Photographers take the SLR off this robot by sliding its plate out of a platform. A hand lever clamps the plate.

Positions are from the pivot's axis and the platform's floor; x points to the plate, y to the rear.

- Pivot: a shoulder screw, 4.98 mm in diameter, from below. Its M4 lock nut (7 mm across flats, 5 mm high) lies on the lever's side and must turn with it.
- Clamped, the plate's edge is pressed at x = 9.0. To let the plate out, the lever must draw back to x = 7.0 within 150° of turn.
- Allow 1 mm of further stroke for wear.
- The camera overhangs at 14.7 mm above the floor.
- The platform's side is at x = 2.5. It reaches 8 mm below the floor and 22 mm forward of the pivot. A boss of 8.5 mm radius surrounds the pivot below the floor.
- Worked by one finger, without tools. 10 a year.

An eccentric cam with its handle in one piece does this with a single pivot. At ten a year it is sintered from PA12 powder, which needs no mould. Only the pivot bore is reamed afterward, to 5.05 mm, as play there would eat into the stroke.

The cam has a radius of 8.5 mm, set 2 mm off the pivot. It meets the plate 75° before dead centre, at 8.5 + 2 cos 75° = 9.0 mm. Turned back by 145°, it reaches only 7.0 mm. Another 35° the other way gives 1.0 mm for wear. It holds by friction if the coefficient exceeds about 1.93 / 9.0 = 0.21, which is to be tested.

The cam is 11 mm thick, under the camera's 14.7 mm. A hexagon 5 mm deep keys the nut and sinks it flush.

The handle is 5 mm thick and reaches 35 mm forward. Beyond the boss it hangs 6 mm lower, for the finger. When clamped it stands 35° off the platform's side, so the finger gets behind it. But wear uses up this same angle: after 1 mm of it the handle lies flat on the side, and the finger can only catch what reaches past the platform's front. A 23 mm handle would end 23 - 22 = 1 mm past it, where no finger gets behind it. At 35 mm, 35 - 22 = 13 mm still stand clear of the front.

CAD program (FreeCAD, mm):

```python
"""Lock lever. The origin is on the pivot's axis, at the platform's floor. It is drawn 35° past its clamped place, with the handle along the platform's side."""

import math
import FreeCAD as App
import Part
from FreeCAD import Vector

PLATFORM_X = 10
PLATFORM_W = 52
QUICK_W = 42
CAM_R = 8.5
CAM_THROW = 2
CAM_BITE = 1.5
CAM_T = 11
LEVER_L = 35  # ends 13 mm past the platform's front when wear has laid the handle flat on its side
CAM_SHORT, LEVER_SPARE = 75, 35  # the cam meets the plate this far before dead centre, and can go on this far: 1 mm, against 0.1 of play in its pivot
LEVER_NUT_SUNK = 5
LEVER_BORE = 5.05
LEVER_X = PLATFORM_X - QUICK_W / 2 - CAM_R - CAM_THROW * math.cos(math.radians(CAM_SHORT)) + CAM_BITE


def polar(r, degrees):
    return (r * math.cos(math.radians(degrees)), r * math.sin(math.radians(degrees)))


LEVER_TAB = (PLATFORM_X - PLATFORM_W / 2 - LEVER_X, 5, 6)  # its inner face, its thickness, how far it hangs down

inner, thick, hang = LEVER_TAB
cam = Part.makeCylinder(CAM_R, CAM_T, Vector(*polar(CAM_THROW, LEVER_SPARE - CAM_SHORT), 0))
handle = Part.makeBox(thick, LEVER_L, CAM_T, Vector(inner - thick, -LEVER_L, 0))
tab = Part.makeBox(thick, LEVER_L - CAM_R - 2, hang, Vector(inner - thick, -LEVER_L, -hang))
lever = cam.multiFuse([handle, tab]).removeSplitter()

end_edges = [e for e in lever.Edges if abs(e.CenterOfMass.y + LEVER_L) < 0.01 and e.BoundBox.ZLength > 1]
lever = lever.makeFillet(1.5, end_edges)

lever = lever.cut(Part.makeCylinder(LEVER_BORE / 2, CAM_T + 2, Vector(0, 0, -1)))

# keys an ISO 10511 M4 lock nut
corner_r = 3.65 / math.cos(math.radians(30))
corners = [Vector(*polar(corner_r, 60 * i), CAM_T - LEVER_NUT_SUNK) for i in range(6)]
nut = Part.Face(Part.makePolygon(corners + corners[:1])).extrude(Vector(0, 0, LEVER_NUT_SUNK + 1))
lever = lever.cut(nut)

result = lever
Part.show(result)
```
